- Top cover of a mini steering servo: it closes the gearbox, holds the upper output bearing and bolts the servo to a car.
- Datum: the output axis and the servo's underside; distances run toward the motor.
- Chassis: four 4.3 mm holes on 42 × 7.6 mm, centred at 6.1, seating face at 19.9. The body passes a 36.5 × 15.5 mm opening.
- Case below: 35.5 × 15 mm, centred at 6.1 as are its screws; joint at 16.7, with a 0.8 mm high locating lip, 32.4 × 11.9 mm outside, less a 2.25 mm square at each corner for the cover's screw posts. Four 1.6 mm tapping screws on 31.8 × 11.3 mm come up to 22.7.
- Bearing: 10 × 2.5 mm, from 26.5. The 6 mm output shaft runs up through it and out of the top.
- Gear pins: 1.45 mm at 8.45 and 0.95 mm at 15.0, tops at 28.3. Their gears end at 25.2 (inside a 7.4 mm recess) and 26.3.
- Gear teeth to clear: 12.7 mm across on the output axis, up to 23.3; at 8.45, 11.6 mm up to 16.9 and 10.5 mm up to 26.2; at 15.0, 10.7 mm up to 18.7.
- Output tab: 2.4 mm wide, 6.2 mm radius, from 23.3 to 26.1; it must stop 90° each way at 0.33 N·m.
- Horn pull: 33 N at 32.4.
- Label: 7.5 × 11.9 × 0.3 mm on top.
- Yearly need: 200,000.

Bearing seat and pin sockets must stay true to each other, so one ABS moulding holds them all, formed by the same core. The seat is 0.04 mm under the bearing, with eight crush ribs. It stands in a 1.3 mm thick housing tied to both side walls.

Bosses reach down to 0.15 mm above the gears. They keep the gears in place and support the pins close to the load; the longer one dips into the recess of its gear.

Two stops hang under the edge of the bearing housing. At 0.33 N·m the tab presses with 0.33 / 5.6 mm = 59 N on about 1.0 × 2.5 mm, or 24 MPa.

The ears are 2 mm thick. A sideways horn pull acts 12.5 mm above the seating face and lifts each screw on one side with 33 × 12.5 / 7.6 / 2 = 27 N. At the wall, 3.25 mm away, half an ear's width then bends with about 18 MPa. A raised frame protects the label's edge.

The model, in build123d:

```python
"""Gear cover.

x = 0 lies midway between the ears: the output axis is at x = 6.1, and the motor lies toward -x. z = 0 is the servo's underside.
"""

import math
from build123d import *

CASE_L, CASE_W, CASE_H = 35.5, 15.0, 30.0
CORNER_R = 1.0
DRAFT = 0.5
SLOPE = math.tan(math.radians(DRAFT))
WALL, SIDE_WALL, END_WALL = 1.0, 1.5, 1.5
DEEP_RIB = 1.3
BLEND = 0.25
ROOT_R = 0.3  # in inside corners
LEAD_IN, SMALL_LEAD_IN = 0.3, 0.2
PLAY = 0.06  # a side, at lips and pockets
SMALL_GAP, END_FLOAT, RUNNING_GAP = 0.1, 0.15, 0.25  # between fixed pieces, along the shafts, between pieces that pass
CRUSH, CRUSH_ROOM = 0.1, 0.04  # on the diameter: the interference at crush ribs, and the room between them
CRUSH_R = 0.3
BEARING_RIBS = 8
SEAM_Z = 16.7
UPPER_ROOM = (CASE_L - 2 * END_WALL, CASE_W - 2 * SIDE_WALL)
SHOULDER_Z, LEDGE_Z, CROWN_Z = 25.8, 28.9, 29.4
LEDGE_X0, LEDGE_X1 = -9.2, 9.6
STEP_X, STEP_Z = -9.8, 28.0
CROWN_X0, CROWN_X1, CROWN_W = -13.9, 13.3, 13.2
CROWN_LEAN = 29  # degrees from upright, at both ends
CEILING_Z = 27.9
BOSS_D, BOSS_HOLE_D = 12.0, 6.5
FRAME_X0, FRAME_X1, FRAME_RIM, FRAME_Z, FIELD_Z = -11.2, -2.5, 0.5, 29.8, 29.5
FRAME_X = (FRAME_X0 + FRAME_X1) / 2
DIMPLE_X, DIMPLE_D, DIMPLE_DEPTH, DIMPLE_LEAN = -5.8, 2.4, 0.4, 55
EAR_SPAN, EAR_Z, EAR_T, EAR_R, EAR_BLEND = 48.2, 19.9, 2.0, 0.6, 0.5
MOUNT_X, MOUNT_Y, MOUNT_D, MOUNT_SLOT = 42.0, 7.6, 4.3, 2.6  # mini servo mounting pattern
SCREW_X, SCREW_Y = 31.8, 11.3
SCREW_PILOT_D = 1.25
POST_D = 3.8
POST_R = 1.3
OUTPUT_X = 6.1
OUTPUT_CENTRES, MOTOR_CENTRES = 8.45, 6.55
PIN_X = OUTPUT_X - OUTPUT_CENTRES
MOTOR_X = PIN_X - MOTOR_CENTRES
GEAR_1_BORE, GEAR_2_BORE, GEAR_3_BORE, BORE_PLAY = 1.15, 1.0, 1.5, 0.05  # just over the moulded bores' scatter; with the backlash, 1.7 degrees at the output
GEAR_1_FACE, GEAR_2_FACE, GEAR_3_FACE, OUTPUT_FACE, FACE_GAP = 0.8, 1.6, 2.7, 4.4, 0.2
DECK_TOP_Z = 15.9  # the floor under the gears, in the case below
GEAR_1_Z = DECK_TOP_Z + FACE_GAP
GEAR_2_Z = GEAR_1_Z + GEAR_1_FACE + FACE_GAP
GEAR_3_Z = GEAR_2_Z + GEAR_2_FACE + FACE_GAP
GEAR_3_H = OUTPUT_FACE + FACE_GAP + GEAR_3_FACE
GEAR_2_H = GEAR_3_Z + GEAR_3_H + SMALL_GAP - GEAR_2_Z  # it stands proud of gear 3, whose teeth pass under its boss
CORING = 1.0
LONG_PIN_D, LONG_FOOT_D, SHORT_PIN_D = (bore - BORE_PLAY for bore in (GEAR_3_BORE, GEAR_1_BORE, GEAR_2_BORE))
SOCKET_TOP_Z = 28.6
SOCKET_PLAY = 0.01
LONG_BOSS_D = 3.6
SHORT_BOSS_D = 3.0
LONG_BOSS_Z, SHORT_BOSS_Z = GEAR_3_Z + GEAR_3_H - CORING + END_FLOAT, GEAR_2_Z + GEAR_2_H + END_FLOAT  # the cover's bosses keep the gears down
OUTPUT_Z, OUTPUT_ROOM_D = GEAR_3_Z, 13.2
TAB_W = 2.4
STOP_L = 2.2
STOP_Z = OUTPUT_Z + OUTPUT_FACE + END_FLOAT + SMALL_GAP
UPPER_BEARING, UPPER_BEARING_Z = (6.0, 10.0, 2.5), 26.5  # MR106
RING_T = 0.6
RING_PRESS = 0.04
BELOW = (Align.CENTER, Align.CENTER, Align.MAX)
ABOVE = (Align.CENTER, Align.CENTER, Align.MIN)


def level(z):
    return Plane.XY.offset(z)


def drafted_prism(outline, z0, z1, mode=Mode.ADD, angle=DRAFT):
    """Extrudes an outline from z0 to z1, with draft: it narrows toward z1."""
    for face in outline.faces():
        with BuildPart() as prism:
            extrude(level(min(z0, z1)) * face, abs(z1 - z0), dir=(0, 0, 1))
            sides = [f for f in prism.faces() if abs(f.normal_at().Z) < 0.5]
            draft(sides, level(z0), angle if z1 > z0 else -angle)
        add(prism.part, mode=mode)


def drafted_round(d, x, z0, z1, mode=Mode.ADD, angle=DRAFT):
    """A boss or bore on the centre plane, d across at z0, that narrows toward z1."""
    height = abs(z1 - z0)
    with Locations(Location((x, 0, z0), (0 if z1 > z0 else 180, 0, 0))):
        Cone(d / 2, d / 2 - height * math.tan(math.radians(angle)), height, align=ABOVE, mode=mode)


def lead_in(d, x, z, way, size=LEAD_IN):
    """Chamfers the mouth of a bore that runs from z upward (way 1) or downward (way -1)."""
    with Locations(Location((x, 0, z), (0 if way > 0 else 180, 0, 0))):
        Cone(d / 2 + size, d / 2 - size, 2 * size, align=ABOVE, mode=Mode.SUBTRACT)


def screw_places():
    return GridLocations(SCREW_X, SCREW_Y, 2, 2)


def case_outline(inset=0.0):
    with BuildSketch() as outline:
        RectangleRounded(CASE_L - 2 * inset, CASE_W - 2 * inset, CORNER_R - inset)
    return outline.sketch


def room_outline(length, width, inset=0.0):
    """A room of the case with a screw post filling each corner, drawn in all round by inset."""
    with BuildSketch() as outline:
        Rectangle(length - 2 * inset, width - 2 * inset)
        with GridLocations(SCREW_X + POST_D, SCREW_Y + POST_D, 2, 2):
            RectangleRounded(2 * (POST_D + inset), 2 * (POST_D + inset), POST_R + inset, mode=Mode.SUBTRACT)
        fillet([v for v in outline.vertices() if max(abs(v.X) - length / 2, abs(v.Y) - width / 2) > -inset - 0.001], ROOT_R)
    return outline.sketch


def ribbed_bore(d, ribs, room=CRUSH_ROOM):
    """The section of a moulded seat that grips a steel part, d across, by crush ribs; a negative room is a light press between them."""
    with BuildSketch() as section:
        Circle((d + room) / 2)
        with PolarLocations((d - CRUSH) / 2 + CRUSH_R, ribs):
            Circle(CRUSH_R, mode=Mode.SUBTRACT)
    return section.sketch


def cover_profile(drop=0.0):
    """The side view of the cover's lower body: sloping shoulders, the step and the ledge, lowered by drop."""
    end = CASE_L / 2
    with BuildSketch(Plane.XZ) as profile:
        Polygon((-end, SEAM_Z), (end, SEAM_Z), (end, SHOULDER_Z - drop), (LEDGE_X1, LEDGE_Z - drop), (LEDGE_X0 + drop, LEDGE_Z - drop),
                (STEP_X + drop, STEP_Z - drop), (-end, SHOULDER_Z - drop), align=None)
    return profile.sketch


def crown_body(inset, top_z):
    """The raised middle of the cover, with its steep ends."""
    foot_z = SHOULDER_Z - 2 * WALL
    with BuildPart() as crown:
        for z in (foot_z, top_z):
            spread = (CROWN_Z - z) * math.tan(math.radians(CROWN_LEAN))
            with BuildSketch(level(z)):
                with Locations(((CROWN_X0 + CROWN_X1) / 2, 0)):
                    Rectangle(CROWN_X1 - CROWN_X0 + 2 * (spread - inset), CROWN_W + 2 * ((CROWN_Z - z) * 2 * SLOPE - inset))
        loft(ruled=True)
    return crown.part


def cover_skin():
    """The outside of the gear cover as one solid."""
    with BuildPart() as body:
        drafted_prism(case_outline(), SEAM_Z, CROWN_Z)
        extrude(cover_profile(), CASE_W, both=True, mode=Mode.INTERSECT)
        fillet([e for e in body.edges() if e.bounding_box().min.Z > EAR_Z], BLEND)
    with BuildPart() as crown:
        add(crown_body(0, CROWN_Z))
        fillet([e for e in crown.edges() if e.bounding_box().max.Z > LEDGE_Z], BLEND)
        split(bisect_by=level(SHOULDER_Z))
    with BuildPart() as skin:
        add(body.part)
        add(crown.part)
        # Under the ears the end walls draw from the other mould half
        with Locations((0, 0, EAR_Z)), GridLocations(CASE_L, 0, 2, 1):
            Box(2 * CORNER_R, 2 * CASE_W, EAR_Z, align=BELOW, mode=Mode.SUBTRACT)
        drafted_prism(case_outline(PLAY), EAR_Z, SEAM_Z)
        # Ears, each with two open mounting holes
        with BuildSketch(mode=Mode.PRIVATE) as ears:
            RectangleRounded(EAR_SPAN, CASE_W - 2 * (EAR_Z - SEAM_Z) * SLOPE, EAR_R)
            with GridLocations(MOUNT_X, MOUNT_Y, 2, 2):
                Circle(MOUNT_D / 2, mode=Mode.SUBTRACT)
            with GridLocations(EAR_SPAN, MOUNT_Y, 2, 2):
                Rectangle(EAR_SPAN - MOUNT_X, MOUNT_SLOT, mode=Mode.SUBTRACT)
            fillet([v for v in ears.vertices() if abs(v.X) > MOUNT_X / 2 and abs(v.Y) < (MOUNT_Y + MOUNT_D) / 2], EAR_R / 2)
        drafted_prism(ears.sketch, EAR_Z, EAR_Z + EAR_T)
        fillet([e for e in skin.edges().filter_by(Axis.Y) if abs(e.center().Z - EAR_Z - EAR_T) < 0.001 and e.length > CASE_W / 2], EAR_BLEND)
        # Round boss over the upper bearing
        with BuildSketch(level(CROWN_Z)):
            with Locations((OUTPUT_X, 0)):
                Circle(BOSS_D / 2)
        extrude(amount=CASE_H - CROWN_Z)
        fillet(skin.edges().group_by(Axis.Z)[-1], 2 * BLEND)
        # Label frame, and the dimple in its field
        with BuildSketch(mode=Mode.PRIVATE) as frame:
            with Locations((FRAME_X, 0)):
                Rectangle(FRAME_X1 - FRAME_X0, CROWN_W)
        drafted_prism(frame.sketch, LEDGE_Z + BLEND / 2, FRAME_Z)
        with BuildSketch(level(FIELD_Z)):
            with Locations((FRAME_X, 0)):
                RectangleRounded(FRAME_X1 - FRAME_X0 - 2 * FRAME_RIM, CROWN_W - 2 * FRAME_RIM, BLEND)
        extrude(amount=WALL, mode=Mode.SUBTRACT)
        drafted_round(DIMPLE_D, DIMPLE_X, FIELD_Z, FIELD_Z - DIMPLE_DEPTH, Mode.SUBTRACT, DIMPLE_LEAN)
    return skin.part


bore, outside, width = UPPER_BEARING
seat_top = UPPER_BEARING_Z + width
pins = ((PIN_X, LONG_PIN_D, LONG_BOSS_D, LONG_BOSS_Z), (MOTOR_X, SHORT_PIN_D, SHORT_BOSS_D, SHORT_BOSS_Z))
with BuildPart() as headroom:
    extrude(cover_profile(SIDE_WALL + SMALL_GAP), CASE_W, both=True)
    add(crown_body(SIDE_WALL + 2 * SMALL_GAP, CEILING_Z))
with BuildPart() as room:
    drafted_prism(room_outline(*UPPER_ROOM), SEAM_Z, CEILING_Z)
    add(headroom.part, mode=Mode.INTERSECT)
    drafted_round(OUTPUT_ROOM_D, OUTPUT_X, SEAM_Z, UPPER_BEARING_Z)  # clears the output gear's teeth and tab
    # Bearing housing tied to both walls, and a ribbed boss for each pin
    with BuildSketch(level(UPPER_BEARING_Z)):
        with Locations((OUTPUT_X, 0)):
            Circle(outside / 2 + DEEP_RIB)
            Rectangle(2 * (TAB_W / 2 + STOP_L), CASE_W)
            Rectangle(OUTPUT_X - MOTOR_X, DEEP_RIB, align=(Align.MAX, Align.CENTER))
        with Locations((PIN_X, 0)):
            Rectangle(DEEP_RIB, CASE_W)
    extrude(amount=CROWN_Z - UPPER_BEARING_Z, mode=Mode.SUBTRACT)
    for x, _, boss_d, boss_z in pins:
        drafted_round(boss_d, x, CROWN_Z, boss_z, Mode.SUBTRACT)
    # Two stops for the tab of the output gear
    with BuildSketch(level(STOP_Z)):
        with Locations((OUTPUT_X - TAB_W / 2 - STOP_L / 2, 0)):
            Rectangle(STOP_L, CASE_W)
            Rectangle(STOP_L, outside + 2 * SMALL_GAP, mode=Mode.SUBTRACT)
    extrude(amount=UPPER_BEARING_Z - STOP_Z, mode=Mode.SUBTRACT)
with BuildPart() as cover:
    add(cover_skin())
    add(room.part, mode=Mode.SUBTRACT)
    # Seat of the upper bearing, relieved over its inner ring
    extrude(Pos(OUTPUT_X, 0, UPPER_BEARING_Z) * ribbed_bore(outside, BEARING_RIBS, -RING_PRESS), width, mode=Mode.SUBTRACT)
    with Locations((OUTPUT_X, 0, UPPER_BEARING_Z)):
        Cylinder(bore / 2 + RING_T + RUNNING_GAP, width + SMALL_GAP, align=ABOVE, mode=Mode.SUBTRACT)
    lead_in(outside - CRUSH, OUTPUT_X, UPPER_BEARING_Z, 1, SMALL_LEAD_IN)
    with Locations((OUTPUT_X, 0, seat_top)):
        Cylinder(BOSS_HOLE_D / 2, CASE_H - seat_top, align=ABOVE, mode=Mode.SUBTRACT)
    # Pin sockets
    for x, pin_d, _, boss_z in pins:
        with Locations((x, 0, boss_z)):
            Cylinder((pin_d + SOCKET_PLAY) / 2, SOCKET_TOP_Z - boss_z, align=ABOVE, mode=Mode.SUBTRACT)
        lead_in(pin_d + SOCKET_PLAY, x, boss_z, 1, SMALL_LEAD_IN)
    # Pilot holes of the case screws
    with screw_places():
        drafted_round(SCREW_PILOT_D + PLAY, 0, SEAM_Z, SHOULDER_Z - DEEP_RIB, Mode.SUBTRACT)
        lead_in(SCREW_PILOT_D + PLAY, 0, SEAM_Z, 1)

result = cover.part
```
